A pipette's manifold swivels under its handle, and the tip release has to work at every angle. This part passes the push from a rod in the handle to a yoke on the manifold.

Heights are from the handle's foot. The foot is flat at 0, but from 3 mm behind the axis it slopes down, to -5.5 mm at 22 mm behind. The part must come to rest against it. The rod, 2.5 mm across, comes down 13.8 mm behind the axis and ends at -9.5 mm; it must be fixed in the part.

The yoke's round top, 24.6 mm across, lies at -19.5 mm. A slot 12.7 mm wide opens its rim on one side and turns with the manifold, so at some angles it lies under the rod. In between is a coupling nut, 21.6 mm across, from -15 to -0.3 mm. Its finger flutes, from -15 to -7.5 mm, should be covered at rest and within reach when the release is held down 7 mm.

Load: up to 35 N. Steam at 121 °C. 5,000 a year.

To push at any angle the lower end has to be a full ring. It is bored 22 mm, which clears the nut, and is about 25.4 mm across outside, so it bears on the yoke's rim over a width of 1.3 mm.

The rod stands off centre, so the ring bulges to about 16 mm at the back and gives the rod's hole walls of more than 1 mm. The hole is 2.42 mm and blind at -9.5 mm. It holds the rod by 0.08 mm of press over some 6 mm, and its floor takes the push.

The back rises to the handle's sloping foot and rests on it. At the front the rim is cut down to -7 mm. At rest this just hides the nut's flutes; pushed down 7 mm the rim lies at -14 mm and bares 6.5 mm of them.

PP is enough for this short, thick piece. Two slides form the outside, and the core forms the bore and the rod's hole.

The part in FreeCAD (millimetres):

```python
"""Ejector collar."""

from math import atan2, cos, radians, sin

import FreeCAD as App
import Part
from FreeCAD import Vector

YOKE_TOP = 116.5
FOOT = 136
EJECTOR_D = 2.5
EJECTOR_X = -13.8
EJECTOR_END = -9.5


def oval(z, back, front, half):
    """A smooth section at height z, from x = -back to x = front."""
    points = []
    for k in range(24):
        c, s = cos(radians(15 * k + 37.5)), sin(radians(15 * k + 37.5))
        points.append(Vector((front if c > 0 else back) * c, half * s, z))
    curve = Part.BSplineCurve()
    curve.interpolate(Points=points, PeriodicFlag=True, Parameters=list(range(25)))
    return Part.Wire([curve.toShape()])


def below_foot():
    corners = [(60, 0), (-3, 0), (-22, -5.5), (-60, -5.5), (-60, -40), (60, -40), (60, 0)]
    profile = Part.makePolygon([Vector(x, -60, z) for x, z in corners])
    return Part.Face(profile).extrude(Vector(0, 120, 0))


def front_opening():
    """The room cut away at the front, with an arc that runs out level at its foot."""
    corners = [Vector(x, -20, z) for x, z in [(-8.5, -1), (-8.5, 2), (20, 2), (20, -7), (-1, -7)]]
    radius = (7.5**2 + 6**2) / (2 * 6)
    centre = Vector(-1, -20, -7 + radius)
    middle = (radians(-90) + atan2(-1 - centre.z, -8.5 - centre.x)) / 2
    on_arc = centre + Vector(radius * cos(middle), 0, radius * sin(middle))
    edges = [Part.LineSegment(a, b).toShape() for a, b in zip(corners, corners[1:])]
    edges.append(Part.Arc(corners[-1], on_arc, corners[0]).toShape())
    return Part.Face(Part.Wire(edges)).extrude(Vector(0, 40, 0))


def make_ejector_collar():
    end = YOKE_TOP - FOOT
    rows = [(end, 12.9, 12.7), (end + 3, 14.6, 13.9), (end + 8, 16.1, 14.4), (end + 13, 16.3, 13.7), (0, 16.1, 12.4)]  # height, back, radius
    collar = Part.makeLoft([oval(z, back, r, r) for z, back, r in rows], True, False, False, 8)
    collar = collar.common(below_foot())
    collar = collar.cut(front_opening())
    collar = collar.cut(Part.makeCone(11, 11.25, 2 - end, Vector(0, 0, end)))
    hole = Part.makeCylinder(EJECTOR_D / 2 - 0.04, -EJECTOR_END, Vector(EJECTOR_X, 0, EJECTOR_END))
    return collar.cut(hole)


result = make_ejector_collar()
Part.show(result)
```
